This is the still half of a small switch that keeps a toy's motor running, at 0.22 A and up to 0.83 A when stalled, opening once a cycle for 10,000 cycles. It sits on a 5.4 mm plastic boss under one 2.6 mm screw, the datum, with a flat wall about 3.9 mm to the right; a moving leaf 6 mm wide, leaning 10° to the left, presses its nose on it from the front with about 0.75 N, centred 8.0 mm left and 0.3 above. A gear 25.1 mm over its teeth turns 20 mm to the left and 1.8 below and must not be touched, and a lead of 1 mm over its insulation is soldered on from below. Yearly need: 100,000.

A flat strip is enough here, since the moving leaf supplies the spring. I stamp it from 0.3 mm phosphor bronze and silver it, because at 1.5 V and light pressure a dull surface could stop the current.

The tongue is 6 mm wide and reaches 6.9 mm to the left. It lies under the outer 1.9 mm of the leaf's nose and ends about 0.5 mm clear of the gear's teeth.

One screw through a 2.9 mm hole holds it, and the heel, 3.7 mm to the right, stands close to the wall, which keeps the strip from turning as the screw is driven.

The solder tag hangs below the heel, away from the gear. It is 3 mm wide and 3.2 long, with a 1.5 mm hole for the lead. No bends are needed, so one pierce-and-blank tool makes it.

CAD program (build123d, mm):

```python
"""Fixed contact."""

import math
from build123d import *

DRAFT = 0.6  # degrees, where a call gives none; every call for this flat strip gives 0
CLEAR_D = 2.9
STRIP = 0.3  # thickness of the strip
TAG_HOLE_D = 1.5
TAG_HOLE_AT = 1.5
LEAF_TAG = (3, 3.2)
POINT_L = 6.9
POINT_HEEL = 3.7
POINT_W = 6
POINT_TAG_HOLE = (POINT_HEEL - LEAF_TAG[0] / 2, TAG_HOLE_AT - POINT_W / 2 - LEAF_TAG[1])


def on(axis, level):
    """The sketch plane across an axis. Sketches lie in (y, z) on x, in (x, z) on y and in (x, y) on z."""
    return {"x": Plane.YZ.offset(level), "y": Plane.XZ.offset(-level), "z": Plane.XY.offset(level)}[axis]


def disc(centre, diameter):
    with BuildSketch() as sketch:
        with Locations(tuple(centre)):
            Circle(diameter / 2)
    return sketch.sketch


def outline(*corners, radius=0):
    with BuildSketch() as sketch:
        with BuildLine():
            Polyline(*corners, close=True)
        make_face()
        if radius:
            fillet(sketch.vertices(), radius)
    return sketch.sketch


def pad(sketch, axis, start, end, draft_angle=DRAFT, mode=Mode.ADD):
    """Extrudes a sketch along an axis. It has its size at the start, and narrows toward the end by the draft."""
    way, base = Vector(*(float(axis == name) for name in "xyz")) * math.copysign(1, end - start), on(axis, start)
    with BuildPart() as feature:
        extrude(base * sketch, abs(end - start), dir=way)
        if draft_angle:
            draft([f for f in feature.faces() if abs(f.normal_at().dot(way)) < 0.5], Plane(base.origin, z_dir=way), draft_angle)
    add(feature.part, mode=mode)


def pocket(sketch, axis, start, end, draft_angle=DRAFT):
    pad(sketch, axis, start, end, draft_angle, Mode.SUBTRACT)


def point_outline():
    """The fixed contact about its screw: the tongue toward -x, and the solder tag under the heel."""
    half, (tag_w, tag_l) = POINT_W / 2, LEAF_TAG
    return [(-POINT_L, half), (-POINT_L, -half), (POINT_HEEL - tag_w, -half), (POINT_HEEL - tag_w, -half - tag_l), (POINT_HEEL, -half - tag_l), (POINT_HEEL, half)]


with BuildPart() as contact:
    pad(outline(*point_outline(), radius=STRIP), "z", 0, STRIP, 0)
    pocket(disc((0, 0), CLEAR_D), "z", 0, STRIP, 0)
    pocket(disc(POINT_TAG_HOLE, TAG_HOLE_D), "z", 0, STRIP, 0)

result = contact.part
```
